- The bed on which a casualty lies in a rescue drone, slides out through the tail, and is carried off by two people at its ends.
- Load: 135 kg; 3.3 kN at 2.5 g in flight, when it rests on its rails all along.
- Datum: cabin floor, centreline, and the front stop's face.
- Rails: a groove on each side, 3 mm high, its floor 9.9 mm up. It opens at 268 mm from the centreline and ends at 286.
- Lock: a 6 mm pin comes down through each groove, 277 mm out and 1,815 mm behind the stop.
- Tail door: 600 mm wide; its plane lies 1,987 mm behind the stop.
- Five 25 mm square cross tubes support the bed from below, at the middle, 490 and 972.5 mm either way.
- Three patient belts: at the middle of the chest, hips and legs.
- Wiped with disinfectant. 10 a year.

Runners, sides and bed can all come from one sheet folded to a hat section, so there are no joints to trap dirt. I laser-cut and bend it from 2 mm 5052-H32, which resists corrosion without paint.

It is 1,970 mm long, which uses nearly all the room to the door. The bed is 520 mm wide and 50 high. Feet of 25 mm turn outward and run in the grooves with 1 mm to spare above and at the side.

Carrying it by the ends is the hard case. The hands hold the end tubes, 1.945 m apart. The casualty's 1,320 N, spread over 1.75 m between them, bends it with 1,320 x (1.945 / 4 - 1.75 / 8) = 353 N m. The section's inertia is 318,000 mm⁴ and its feet lie 42 mm from the neutral line: 47 MPa, about a quarter of yield.

Two slots of 120 x 32 mm beside each end tube, centred 180 mm either side of the centreline, let the fingers of both hands close round that tube. Each hand then holds some 330 N. With a single slot on the centreline, each carrier would hold some 660 N in one hand, and the litter could roll over. The lock holes are 7.5 mm for a 6 mm pin, so it drops in easily. Six holes in the sides take the belts' rivets. The head lies toward the stop, and on an adult of 1.75 m the middle of the chest is about 370 mm above the hips, so the chest belt's pair is 430 mm ahead of the tray's middle. At 560 mm, as far out as the leg belt's, it would lie 500 mm above the hip belt, at the base of the throat.

CAD program (FreeCAD, mm):

```python
"""Litter tray.

The origin lies at mid-length under the feet, 10 mm above the cabin floor and 985 mm behind the front stop; x points to the stop.
TRAY_X and PIN_X are measured from the middle of the aircraft, 60 mm ahead of this origin.
"""

import FreeCAD as App
import Part
from FreeCAD import Vector

SHEET_T = 2
RIVET_HOLE_D = 5.1
TRAY = (1970, 520, 50)
TRAY_X = -60
TRAY_FOOT = 25
BEARER = (25, 2)
HAND_Y = 180  # two hands at each end, so that the litter can't roll over
BELT_X = (-560, 60, 430)  # legs, hips, middle of the chest
BELT_T = 2
PIN_X = -890
PIN_Y = 277
PIN_HOLE_D = 7.5
SIDES = (-1, 1)


def at(x, y, z, axis=(0, 0, 1)):
    """A place whose z points along axis: out of a hole, or toward a screw's head."""
    return App.Placement(Vector(x, y, z), App.Rotation(Vector(0, 0, 1), Vector(*axis)))


def bore(shape, places, d, depth):
    """Holes that go in from each place, against its z."""
    drill = Part.makeCylinder(d / 2, depth, Vector(0, 0, -depth))
    return shape.cut([drill.transformed(place.toMatrix()) for place in places])


def saw_through(shape, places, d, reach):
    """Holes that reach as far to both sides of each place."""
    saw = Part.makeCylinder(d / 2, 2 * reach, Vector(0, 0, -reach))
    return shape.cut([saw.transformed(place.toMatrix()) for place in places])


def round_bends(shape, corners, radius):
    """Fillets on the lengthwise edges that pass through the (y, z) corners on both sides."""
    middles = [Vector(0, side * y, z) for y, z in corners for side in SIDES]
    edges = [e for e in shape.Edges if any((e.CenterOfMass - m).Length < 1e-4 for m in middles)]
    return shape.makeFillet(radius, edges)


def slot(x, y, z, length, width, depth):
    """A round-ended slot along y, from z upward."""
    r = width / 2
    s = length / 2 - r
    a, b = Vector(x + r, y - s, z), Vector(x + r, y + s, z)
    c, d = Vector(x - r, y + s, z), Vector(x - r, y - s, z)
    outline = Part.Wire([
        Part.LineSegment(a, b).toShape(),
        Part.Arc(b, Vector(x, y + s + r, z), c).toShape(),
        Part.LineSegment(c, d).toShape(),
        Part.Arc(d, Vector(x, y - s - r, z), a).toShape(),
    ])
    return Part.Face(outline).extrude(Vector(0, 0, depth))


BELT_RIVETS = [at(x, side * (TRAY[1] / 2 + BELT_T), TRAY[2] / 2, (0, side, 0)) for x in BELT_X for side in SIDES]

(length, width, height), t = TRAY, SHEET_T
right = [
    (width / 2, height),
    (width / 2, t),
    (width / 2 + TRAY_FOOT, t),
    (width / 2 + TRAY_FOOT, 0),
    (width / 2 - t, 0),
    (width / 2 - t, height - t),
]
section = [Vector(-length / 2, y, z) for y, z in right + [(-y, z) for y, z in right[::-1]]]
tray = Part.Face(Part.makePolygon(section + section[:1])).extrude(Vector(length, 0, 0))

# the inside radius of the bends is one thickness
tray = round_bends(tray, [(width / 2 - t, height - t), (width / 2, t)], t)
tray = round_bends(tray, [(width / 2, height), (width / 2 - t, 0)], 2 * t)

tray = bore(tray, BELT_RIVETS, RIVET_HOLE_D, BELT_T + 2 * t)
tray = saw_through(tray, [at(PIN_X - TRAY_X, side * PIN_Y, 0) for side in SIDES], PIN_HOLE_D, 2 * t)

# the fingers close round the end bearers
tray = tray.cut([
    slot(end * (length / 2 - BEARER[0] - 17), side * HAND_Y, height - t, 120, 32, t)
    for end in SIDES for side in SIDES
])

result = tray
Part.show(result)
```
